The lid of an outdoor cargo robot is held open by a gas spring, and this part joins the spring's upper eye to the lid. It sits under a 16 mm square aluminium arm inside the lid, which has two M4 threads 22 mm apart along its length. The eye's centre must lie 12 mm below the arm's underside, midway between those threads. The eye is 6 mm wide and turns on a shoulder screw, 6 mm in diameter and 8 mm long, with 8 mm of M5 thread, at one side of the part. An opening of 38 x 11 mm in the lid's lower skin is all the room there is. The spring pushes with 80 N, and stops a lid that is flung open with up to 1 kN. Yearly need: 50.

A plain block is enough: 34 mm long, 8 mm wide and 20 mm high, sawn from 6061 flat bar. It passes the skin's opening with 1.5 mm to spare at each side and 2 mm at each end.

The width equals the shoulder screw's thread, so all 8 mm of M5 engage and nothing sticks out beyond. The cross hole lies 12 mm below the arm and has 5.5 mm of metal under it.

Two 4.5 mm holes run up through the full height for long M4 screws into the arm. The cross hole passes midway between them with about 6 mm of metal on each side. The 22 mm between the screws resists the tipping when the spring stops the lid. Tumbling takes off the saw's burrs, and anodising protects the block from the weather.

CAD program (build123d, mm):

```python
"""Strut lug. Hangs from z = 0."""

from build123d import *

SIDES = (1, -1)  # the two ends, along y
LID_ROOM = 16
STRUT_BELOW = 20
LUG_L, LUG_W, LUG_H, LUG_PITCH = 34, 8, 20, 22
CLEAR = {3: 3.4, 4: 4.5, 5: 5.5, 6: 6.6}  # clearance holes, ISO 273
CUT = Mode.SUBTRACT


def barrel(d, z0, z1, mode=Mode.ADD):
    with Locations((0, 0, (z0 + z1) / 2)):
        Cylinder(d / 2, abs(z1 - z0), mode=mode)


def block(x0, x1, y0, y1, z0, z1, mode=Mode.ADD):
    with Locations(((x0 + x1) / 2, (y0 + y1) / 2, (z0 + z1) / 2)):
        Box(abs(x1 - x0), abs(y1 - y0), abs(z1 - z0), mode=mode)


def bores(places, d, z0, z1):
    """Holes along z, or along the z of each place."""
    with Locations(*places):
        barrel(d, z0, z1, CUT)


def toward(point, z_dir, x_dir=None):
    """A place whose z points along z_dir."""
    return Plane(origin=point, x_dir=x_dir or ((0, 1, 0) if z_dir[0] else (1, 0, 0)), z_dir=z_dir).location


X = (1, 0, 0)
LUG_EYE = LID_ROOM / 2 - STRUT_BELOW

with BuildPart() as lug:
    block(-LUG_W / 2, LUG_W / 2, -LUG_L / 2, LUG_L / 2, -LUG_H, 0)
    bores([(0, e * LUG_PITCH / 2) for e in SIDES], CLEAR[4], -LUG_H, 0)
    bores([toward((0, 0, LUG_EYE), X)], 5, -LUG_W, LUG_W)

result = lug.part
```
